- Ties together the top of an instrument column: frame, two guide rods, panel and covers.
- Datum: centre plane, front face of the frame's sheet web, top of the carriage's upper rubber buffer. Distances run forward and up.
- Web: M3 screws at 27.5 mm left and right, 4.5 mm up; a 3 mm dowel at 20.5 mm left, same height.
- Guide rods: 6 mm, at 18 mm left and right, 22.5 mm forward, ending 7 mm up. They must stand parallel to the web.
- Belt pulley: 16 mm across, axis 6.4 mm left and 6 mm up, from 1.5 to 15.5 mm forward.
- Panel underside: 21.9 mm up at the web, falling 20° forward. M3 screws at 24.5 mm left and right, 15.3 mm forward, and at centre, 24.3 mm forward.
- Circuit board: hangs below the panel, from 7 to 23 mm right; its front edge lies 6.4 mm forward, 10.6 to 12.1 mm up.
- Covers: 64.6 mm apart inside, front wall 32.3 mm forward, bends between them 8.8 mm in inside radius. Side screws: M3 at 5.5 mm forward, 15 mm up; M2 at 17.5 mm forward, 9 mm up.
- Buffer load: 15 N upward. 250 a year.

Everything at the column's top needs a thread or a seat, and they face five directions. One milled block of acetal gives them all a common reference and costs no tooling.

It fills the covers' full 64.6 mm width. Its upper face is cut at 20° to carry the panel directly, so the height falls from 21.9 mm at the web to about 10 mm in front.

The guide rods enter blind 6 mm holes, 7.2 mm deep, which leaves 0.2 mm above their ends. The dowel fixes the block sideways, since the web's screw holes have play. The pulley gets a bay 19 mm wide and 18 mm deep, open to the rear; a shallower recess, 8.5 mm deep, lies to its right and clears the circuit board by 2.1 mm in front and 0.8 mm on the right.

Threads in acetal need length. The M3 holes for the web take 7 mm of thread, those for the panel 8 mm and those for the covers 9.5 mm, except that the right one runs out into the shallower recess after 8.5 mm. The M3 x 10 cover screws pass 2.7 mm of sheet and reach 7.3 mm in, so both sides hold alike. The 15 N buffer load simply presses on the flat underside.

The part in build123d (millimetres):

```python
"""Head block.

x to the right, y to the rear, z up from the block's underside; the web's front face lies at y = 2.5.
Heights in the constants and in rim() count from the column's underside, 208 lower."""

import math
from build123d import *

PITCH = {2: 0.4, 2.5: 0.45, 3: 0.5, 4: 0.7, 5: 0.8}
LEAD_IN = 0.4
SLOTTED_L = 8
DOWEL_L = 10
DOWEL_SEAT = 2.97
COLUMN_W = 70
COLUMN_H = 258
SLOPE = 20
REAR_Y = 64
FRONT_Y = -31
SHELL_T = 1.5
COVER_T = 1.2
COVER_R = 10
COVER_X = COLUMN_W / 2 - SHELL_T
ROOM_X = COVER_X - COVER_T
ROOM_FRONT = FRONT_Y + COVER_T
CASE_SCREW_Y = -3
CASE_SCREW_Z = (10, 223)
COVER_SCREW_Y, COVER_SCREW_Z = -15, (10, 217)
SHEET_T = 2
WEB_Y = 2.5
EAR_SCREW_X = 27.5
EAR_SCREW_Z = 212.5
HEAD_Z, HEAD_CHEEK_X, PANEL_SCREWS = 208, 23.8, [(-24.5, -16), (24.5, -16), (0, -25.5)]
FRAME_THREAD, PANEL_THREAD, CASE_THREAD = 7, 8, 9.5  # M3 in acetal takes two diameters of screw
HEAD_DOWEL_X = -20.5
DOWEL_PROUD = 3
DOWEL_DEPTH = DOWEL_L - SHEET_T + 1
GUIDE_X, GUIDE_Y, GUIDE_D, GUIDE_Z, GUIDE_L = 18, -20, 6, 3, 212
GUIDE_SEAT = GUIDE_Z + GUIDE_L - HEAD_Z + 0.2
MOTOR_X = -6.4
PANEL_Y, RECESS, OVERLAY_T, PANEL_T = 1, 2, 0.5, 3
DOWN = (Align.CENTER, Align.CENTER, Align.MAX)
SIDES = (-1, 1)


def rim(y):
    """Height of the column's sloping top edge."""
    return COLUMN_H - (REAR_Y - y) * math.tan(math.radians(SLOPE))


SLOPED = Pos(0, PANEL_Y, rim(PANEL_Y) - RECESS) * Rot(SLOPE, 0, 0)
HEAD_OUTLINE = [(-ROOM_X, ROOM_FRONT + 0.2, COVER_R - 0.5), (ROOM_X, ROOM_FRONT + 0.2, COVER_R - 0.5), (ROOM_X, WEB_Y), (HEAD_CHEEK_X, WEB_Y), (HEAD_CHEEK_X, -6, 3.2),
                (MOTOR_X + 9.5, -6), (MOTOR_X + 9.5, -15.5, 3.2), (MOTOR_X - 9.5, -15.5, 3.2), (MOTOR_X - 9.5, WEB_Y), (-ROOM_X, WEB_Y)]


def outline(points, mode=Mode.ADD):
    """A closed polygon in the open sketch; a third number rounds that corner."""
    face = Face(Wire.make_polygon([p[:2] for p in points]))
    for x, y, *radius in points:
        if any(radius):
            face = face.fillet_2d(radius[0], [face.vertices().sort_by_distance((x, y, 0))[0]])
    add(face, mode=mode)


def on(point, outward):
    """A place on a face, for a hole or a screw."""
    return Plane(origin=point, z_dir=outward).location


def bore(diameter, depth, lead=0):
    """A hole that goes down from each open location, with a lead-in."""
    Cylinder(diameter / 2, depth, align=DOWN, mode=Mode.SUBTRACT)
    if lead:
        Cone(diameter / 2, diameter / 2 + lead, lead, align=DOWN, mode=Mode.SUBTRACT)


def tapped(size, depth):
    """A blind thread, with its core hole three pitches deeper."""
    bore(size, depth)
    bore(size - PITCH[size], depth + 3 * PITCH[size])


HEAD_SEAT = Pos(0, 0, -HEAD_Z) * SLOPED * Pos(0, 0, -OVERLAY_T - PANEL_T)

with BuildPart() as head:
    with BuildSketch():
        outline(HEAD_OUTLINE)
    extrude(amount=COLUMN_H - HEAD_Z)
    split(bisect_by=Plane(HEAD_SEAT), keep=Keep.BOTTOM)
    with Locations([on((s * GUIDE_X, GUIDE_Y, 0), (0, 0, -1)) for s in SIDES]):
        bore(GUIDE_D, GUIDE_SEAT, LEAD_IN)
    with Locations([HEAD_SEAT * Pos(x, s) for x, s in PANEL_SCREWS]):
        tapped(3, PANEL_THREAD)
    with Locations([on((s * EAR_SCREW_X, WEB_Y, EAR_SCREW_Z - HEAD_Z), (0, 1, 0)) for s in SIDES]):
        tapped(3, FRAME_THREAD)
    with Locations([on((s * ROOM_X, CASE_SCREW_Y, CASE_SCREW_Z[1] - HEAD_Z), (s, 0, 0)) for s in SIDES]):
        tapped(3, CASE_THREAD)
    with Locations([on((s * ROOM_X, COVER_SCREW_Y, COVER_SCREW_Z[1] - HEAD_Z), (s, 0, 0)) for s in SIDES]):
        tapped(2, SLOTTED_L)
    with Locations(on((HEAD_DOWEL_X, WEB_Y, EAR_SCREW_Z - HEAD_Z), (0, 1, 0))):
        bore(DOWEL_SEAT, DOWEL_DEPTH - DOWEL_PROUD, LEAD_IN)

result = head.part
```
